Please design the piece that holds down the motor-side end of a stage's sealing band. The band is spring steel, 100 wide and 0.15 thick, and lies flat in a pocket of the end block.

Measured from the joint between body and end block, the pocket runs 10.5 mm back and is 101 wide, with 1.5 mm radii in its rear corners. Two M3 threads, 7.5 deep, sit 5 mm behind the joint and 80 mm apart, centred. Pan-head screws 8 long go in from above. The carriage's cover passes only 1.4 mm above the band's underside and can come within 1.5 mm of the joint, so nothing may stand out past the joint.

The passing carriage tugs the band with less than 10 N. Chips and dust fall here. 500 a year.

A flat strip is enough for so small a load, so I laser-cut it from 2 mm 304 stainless and tumble off the burrs. It needs no coating.

It is 10 mm deep and 100 mm wide: flush with the joint in front, 0.5 mm short of the pocket's back wall, and as wide as the band, so the band's corners cannot lift. Its own corners have the pocket's 1.5 mm radius.

The two 3.4 mm holes sit on the middle line, 5 mm from either long edge, so the plate presses evenly in front of and behind the screws. With 2 mm of plate and 0.15 mm of band under the head, an 8 mm screw still has 5.85 mm in the thread.

The model, in CadQuery:

```python
"""Rear clamp."""

import cadquery as cq

SIDES = (-1, 1)
CLEAR = {3: 3.4, 4: 4.5, 5: 5.5, 6: 6.6}  # ISO 273 clearance holes
BAND_W = 100
CLAMP_T = 2
REAR_CLAMP_L = 10
CLAMP_R = 1.5
CLAMP_SCREW_Y = 40
REAR_CLAMP_SCREW_X = 5
length = REAR_CLAMP_L
screw_x = REAR_CLAMP_SCREW_X

plate = (
    cq.Workplane("XY")
    .box(length, BAND_W, CLAMP_T, centered=(False, True, False))
    .edges("|Z")
    .fillet(CLAMP_R)
)
screw_holes = (
    cq.Workplane("XY")
    .pushPoints([(screw_x, s * CLAMP_SCREW_Y) for s in SIDES])
    .circle(CLEAR[3] / 2)
    .extrude(CLAMP_T)
)

result = plate.cut(screw_holes)
```
